Please design the seat that carries the near half of the right-hand guide rail on a welded robot track, 120 a year. Measure from the bed's near end, its centre line and the beam's top.

The seat stands on a hollow beam that spans 162 to 262 from the centre line, and meets a second seat at 1,560. The rail is 28 wide, centred at 220, with its underside at 20; its lower edges have 1 mm chamfers. Its M8 screws start at 80 and repeat every 80. Clamps on the rail's inner side, 24 wide, press it outward; their M6 screws sit at 194.4, at 160 and every 320 after that. A zero mark is screwed to the outer face at 250 with two M5, at 392 and 418, 12.5 up.

One guide block, 70 long, can push the rail sideways with 3.6 kN. The rail must be straight although welding distorts the bed.

Welding distorts any seat finished beforehand, so this one is finished last. An S235 flat bar goes on over-thick. After stress relief its top, land and shoulder are milled, then land and shoulder are ground, in line with the second bar.

The land is 64 wide and 20 above the beam. It takes the rail and the clamps side by side. Outside it stands a shoulder 5 high and 16 wide, against which the clamps push the rail. With 1 lost to the rail's chamfer, a block's 3.6 kN bears on 70 x 4 mm, or 13 MPa. That chamfer also keeps the rail out of the ground corner.

Nineteen M8 threads and five M6 threads are 13 deep. The M8 drill stops at 16, which leaves 4 mm of floor above the beam. The two M5 threads enter from the outer face, below the shoulder.

The part in CadQuery (millimetres):

```python
"""Near right seat. Its x = 0 is the bar's middle, 210 to the right of the bed's centre line; y = 0 is the bed's near end and z = 0 the beam's top.
Racks and guards belong to the left seats, which share this code."""

import math
import cadquery as cq

OVERRUN = 75
SEAT_T, SHOULDER_H, SEAT_OUT, SEAT_SPLIT = 20, 5, 250, 1560
SEAT_W = 80
SEAT_X = SEAT_OUT - SEAT_W / 2
RAIL_X = 220
RAIL_Y = 40
RAIL_L = 3100
RAIL_W = 28
RAIL_PITCH = 80
RAIL_YS = [RAIL_Y + RAIL_PITCH * (i + 0.5) for i in range(round(RAIL_L / RAIL_PITCH))]
CLAMP_W = 24
CLAMP_DRAW = 0.4  # the tapped hole lies so much nearer the rail than the countersink
CLAMP_X, CLAMP_YS = RAIL_X - (RAIL_W + CLAMP_W) / 2, RAIL_YS[1::4]
POINTER_Y = 330
ZERO_Y = POINTER_Y + OVERRUN
ZERO_H = 25
ZERO_SCREW_Y = 13
THREAD_PITCH = {5: 0.8, 6: 1, 8: 1.25}


def tapped_blind(body, face, m, points, depth):
    pitch = THREAD_PITCH[m]
    return (
        body.copyWorkplane(face)
        .pushPoints(points)
        .hole(m, depth)
        .pushPoints(points)
        .hole(round(m - pitch + 0.01, 1), math.ceil(depth + 2 * pitch))
    )


RAIL_SCREWS = [(RAIL_X - SEAT_X, y) for y in RAIL_YS if y < SEAT_SPLIT]
CLAMP_SCREWS = [(CLAMP_X + CLAMP_DRAW - SEAT_X, y) for y in CLAMP_YS if y < SEAT_SPLIT]
ZERO_SCREWS = [(ZERO_Y - ZERO_SCREW_Y, ZERO_H / 2), (ZERO_Y + ZERO_SCREW_Y, ZERO_H / 2)]

shoulder = RAIL_X + RAIL_W / 2 - SEAT_X
bar = (
    cq.Workplane("XZ")
    .polyline([
        (-SEAT_W / 2, 0),
        (SEAT_W / 2, 0),
        (SEAT_W / 2, SEAT_T + SHOULDER_H),
        (shoulder, SEAT_T + SHOULDER_H),
        (shoulder, SEAT_T),
        (-SEAT_W / 2, SEAT_T),
    ])
    .close()
    .extrude(-SEAT_SPLIT)
)

land = cq.Workplane("XY", origin=(0, 0, SEAT_T))
outer_side = cq.Workplane("YZ", origin=(SEAT_W / 2, 0, 0))
bar = tapped_blind(bar, land, 8, RAIL_SCREWS, 13)
bar = tapped_blind(bar, land, 6, CLAMP_SCREWS, 13)
bar = tapped_blind(bar, outer_side, 5, ZERO_SCREWS, 12)

result = bar
```
